Above a robot's elbow, a conduit ends and the tool's connectors are offered. Design the panel that carries them, so that the plastic cover round it takes no load. x counts forward from the elbow axis.
- Four posts with M5 threads at x = ±21.5, ±37.2 across.
- Conduit fitting, M32, at x = 5. It can pull with 100 N.
- Two M14 air unions at x = 43, ±11.
- D-sub at x = 63, long side across: body 27.5 x 10.7, M3 screws 33.3 apart, no nuts.
- Push button, 12 mm, at x = 80.
- Below: a cable clamp's M4 threads at x = -30 and -39, 19.3 to the left; a cable tray's M4 threads at x = 91, ±16.

The cover's inside is 50.7 from the middle, round at the rear. A motor starts at x = 114. The cable set arrives with its plugs on; its thickest line is 6.5. Dry rooms, 500 a year.

The cable set can't be threaded through a closed hole once its plugs are on. A slot 8 mm wide therefore runs from the conduit's hole to the rear edge, and the lines go in one by one, sideways.

The panel is a flat plate of stainless 304, 3 mm thick, cut by laser and tumbled. Steel of that thickness gives the D-sub's M3 screws six turns of thread, so no nuts are needed; these two holes are drilled and tapped in a jig. The conduit's pull goes into the four posts round it.

The outline follows the cover: a half circle of 49 mm radius behind, 1.7 mm clear, and straight sides to x = 105, which is 9 mm short of the motor. Round holes for fitting, unions and button are 0.3 mm larger than their threads, and the D-sub's cut-out is 0.7 mm larger than its body.

CAD program (build123d, mm):

```python
"""User panel. Takes the conduit's pull, so that the cover carries none"""

import math
from build123d import *

CLEAR = {3: 3.4, 4: 4.5, 5: 5.5, 6: 6.6}


def polar(r, angle):
    return r * math.cos(math.radians(angle)), r * math.sin(math.radians(angle))


def grid(xs, y):
    """Places in pairs, to both sides of the x axis."""
    return [(x, side * y) for x in xs for side in (1, -1)]


HARNESS_SLOT = 8  # from the conduit fitting's hole to the rear edge: the finished harness is laid in sideways, line by line
POSTS = [polar(43, a) for a in (60, 120, 240, 300)]
USER_T = 3
USER_R = 49
USER_TO = 105
USER_CORNER = 8
CONDUIT_ARM_X, ARM_UNIONS, ARM_DSUB_X, BUTTON_X = 5, grid((43,), 11), 63, 80
FITTING_M = 32
UNION_M = 14
BUTTON_M = 12
PANEL_PLAY = 0.3
DSUB_BACK = (27.5, 10.7)
DSUB_SCREWS = [(-16.65, 0), (16.65, 0)]
CUTOUT_PLAY = 0.7
DSUB_CUTOUT = [size + CUTOUT_PLAY for size in DSUB_BACK]
P_CLIP_D = 22  # diameter of the cable, pipe or hose that it holds
P_CLIP_T = 0.8  # thickness of the band
P_CLIP_LINER = 1.5  # thickness of the rubber under the band
CLAMP_R = P_CLIP_D / 2 + P_CLIP_LINER + P_CLIP_T
BRACKET_T = 12
BRACKET_SCREWS = [(CLAMP_R + BRACKET_T / 2, y) for y in (35, 44)]
ARM_BRACKET_SCREWS = [(CONDUIT_ARM_X - y, x) for x, y in BRACKET_SCREWS]
HANGERS = grid((91,), 16)
UP, DOWN = (Align.CENTER, Align.CENTER, Align.MIN), (Align.CENTER, Align.CENTER, Align.MAX)


def top(z, x=0, y=0):
    """A face that looks up."""
    return Plane((x, y, z))


def on(face, places=((0, 0),)):
    return [Location(face) * Pos(*place) for place in places]


def drill(face, places, d, depth):
    with Locations(*on(face, places)):
        Cylinder(d / 2, depth, align=DOWN, mode=Mode.SUBTRACT)


def tongue(square_end, centre, r, corner, z=0):
    """An outline about the x axis, square at one end and round about centre at the other."""
    with BuildSketch(top(z)) as outline:
        with BuildLine():
            FilletPolyline((centre, r), (square_end, r), (square_end, -r), (centre, -r), radius=corner)
            ThreePointArc((centre, -r), (centre + math.copysign(r, centre - square_end), 0), (centre, r))
        make_face()
    return outline.sketch


def harness_slot(x, edge, z0, z1):
    """From a conduit fitting's hole back to the edge."""
    with Locations((x, 0, z0)):
        Box(x - edge, HARNESS_SLOT, z1 - z0, align=(Align.MAX, Align.CENTER, Align.MIN), mode=Mode.SUBTRACT)


ARM_DSUB_SCREWS = [(ARM_DSUB_X, u) for u, _ in DSUB_SCREWS]

with BuildPart() as panel:
    extrude(tongue(USER_TO, 0, USER_R, USER_CORNER), USER_T)
    drill(top(USER_T), POSTS, CLEAR[5], USER_T)
    drill(top(USER_T), [(CONDUIT_ARM_X, 0)], FITTING_M + PANEL_PLAY, USER_T)
    harness_slot(CONDUIT_ARM_X, -USER_R, 0, USER_T)
    drill(top(USER_T), ARM_UNIONS, UNION_M + PANEL_PLAY, USER_T)
    drill(top(USER_T), [(BUTTON_X, 0)], BUTTON_M + PANEL_PLAY, USER_T)
    with Locations((ARM_DSUB_X, 0)):
        Box(*DSUB_CUTOUT[::-1], USER_T, align=UP, mode=Mode.SUBTRACT)
    drill(top(USER_T), ARM_DSUB_SCREWS, 3, USER_T)
    drill(top(USER_T), ARM_BRACKET_SCREWS + HANGERS, CLEAR[4], USER_T)

result = panel.part
```
